A fibre wall box needs its top cover, which also holds a removable hood over the customer's connections. Datum: middle of the top face, above the back's outer face; y runs forward.

**Shell.** The back's inner face is at y 1.5 and its upper edge 3.5 below the top. It has 3.4 mm holes at x 0 and ±100, 16 below the top. The side posts' outer faces are at x ±137. Their upper edges slope from y 5.5, 3.5 below the top, to y 18, 12.5 below.

**Hood.** It reaches in at the front, y 128. It needs 20 mm wide openings at x 0 and ±100. Its catch takes a central round tab, 15 mm radius, down to 23 below the top, with a 4 mm hole at 16.5.

The only load is the hood and its handling. Indoors, 2,000 a year.

The outline has a round tab, blends and notches, so I laser-cut it from 1.5 mm DC01, then bend and powder-coat it.

Flanges on all four edges stiffen the top. The rear one is 30 deep and lies inside the back, where three 3.2 mm blind rivets hold it. The side flanges are 12 deep, flush with the posts, and mitred to follow their sloping ends with a narrow seam.

The front lip is 10 deep. The outer two hood openings cut right through it. The middle one is a slot through the bend only, because the lip below it must carry the tab. The tab runs into the lip with 8 mm blends, which avoid a sharp corner where the hood pulls. The front corners are cut open by 4 mm, so the lip and side flanges bend without colliding.

CAD program (CadQuery, mm):

```python
"""Roof. Origin: middle of the top, over the outside of the back. The front is towards -y, so the brief's y is negative here."""

import math

import cadquery as cq

HEIGHT, WIDTH, DEPTH = 480, 280, 130
T, THICK = 1.5, 2  # sheet, thicker for the door; every inside radius is one thickness
BEND = 2 * T
RELIEF = 1  # corner reliefs reach this far past the bends
SEAM = 0.5
DOOR_PLAY = 1
HALF = WIDTH / 2 - THICK - DOOR_PLAY  # outside of a side
FRONT = DEPTH - THICK  # inside of the shut door
POST = 18  # depth of the side posts
REAR_W = 256
ROOF_REAR = 30
ROOF_LIP, ROOF_SIDE = 10, 12
NOTCH_W, NOTCH_X = 20, 100
TAB_R, TAB_DROP, TAB_BLEND, TAB_HOLE, TAB_HOLE_DROP = 15, 23, 8, 4, 16.5
MITRE_Y = -T - BEND - RELIEF
ROOF_RIVETS = [(x, HEIGHT - 16) for x in (-100, 0, 100)]
RIVET_HOLE = 3.4
X, Y, Z = cq.Vector(1, 0, 0), cq.Vector(0, 1, 0), cq.Vector(0, 0, 1)


def flange(corner, inward, leg, length, height, t=T):
    """A square bend with its leg, about the middle of the edge where the outer faces meet."""
    k = math.sqrt(0.5)
    return (
        cq.Workplane(cq.Plane(corner, inward, inward.cross(leg)))
        .moveTo(0, height)
        .lineTo(0, 2 * t)
        .threePointArc((2 * t * (1 - k), 2 * t * (1 - k)), (2 * t, 0))
        .lineTo(2 * t, t)
        .threePointArc((t * (2 - k), t * (2 - k)), (t, 2 * t))
        .lineTo(t, height)
        .close()
        .extrude(length / 2, both=True)
    )


side_l = FRONT - T - SEAM + MITRE_Y
roof = (
    cq.Workplane()
    .box(2 * (HALF - BEND), FRONT - BEND + MITRE_Y, T, centered=(True, False, False))
    .translate((0, BEND - FRONT, -T))
)
for s in (-1, 1):
    roof = roof.union(flange((s * HALF, MITRE_Y - side_l / 2, 0), X * -s, -Z, side_l, ROOF_SIDE))

# mitres
roof = roof.cut(
    cq.Workplane("YZ")
    .polyline([(MITRE_Y, -BEND), (-POST, -ROOF_SIDE), (MITRE_Y, -ROOF_SIDE)])
    .close()
    .extrude(HALF, both=True)
)

roof = (
    roof.union(
        cq.Workplane()
        .box(REAR_W, RELIEF, T, centered=(True, False, False))
        .translate((0, MITRE_Y, -T))
    )
    .union(flange((0, -T, 0), -Y, -Z, REAR_W, ROOF_REAR))
    .union(flange((0, -FRONT, 0), Y, -Z, 2 * HALF, ROOF_LIP))
)

# the hood's catch
tab_z = TAB_R - TAB_DROP
blend_z = -ROOF_LIP - TAB_BLEND
blend_x = math.sqrt((TAB_R + TAB_BLEND) ** 2 - (blend_z - tab_z) ** 2)
share = TAB_R / (TAB_R + TAB_BLEND)
meet_x, meet_z = share * blend_x, tab_z + share * (blend_z - tab_z)
tab = (
    cq.Workplane("XZ", origin=(0, T - FRONT, 0))
    .moveTo(-2 * TAB_R, 1 - ROOF_LIP)
    .lineTo(-2 * TAB_R, -ROOF_LIP)
    .lineTo(-blend_x, -ROOF_LIP)
    .tangentArcPoint((-meet_x, meet_z), relative=False)
    .threePointArc((0, -TAB_DROP), (meet_x, meet_z))
    .tangentArcPoint((blend_x, -ROOF_LIP), relative=False)
    .lineTo(2 * TAB_R, -ROOF_LIP)
    .lineTo(2 * TAB_R, 1 - ROOF_LIP)
    .close()
    .moveTo(0, -TAB_HOLE_DROP)
    .circle(TAB_HOLE / 2)
    .extrude(T)
)
roof = roof.union(tab)

front = cq.Workplane(origin=(0, -FRONT, 0))
relief = 2 * (BEND + RELIEF)
roof = roof.cut(front.pushPoints([(-HALF, 0), (HALF, 0)]).box(relief, relief, relief))

# slot and notches for the hood's tongues
roof = roof.cut(front.box(NOTCH_W, relief, 2 * BEND)).cut(
    front.pushPoints([(-NOTCH_X, 0), (NOTCH_X, 0)]).box(NOTCH_W, relief, 2 * ROOF_LIP)
)

roof = roof.cut(
    cq.Workplane("XZ")
    .pushPoints([(x, z - HEIGHT) for x, z in ROOF_RIVETS])
    .circle(RIVET_HOLE / 2)
    .extrude(2 * T)
)

result = roof
```
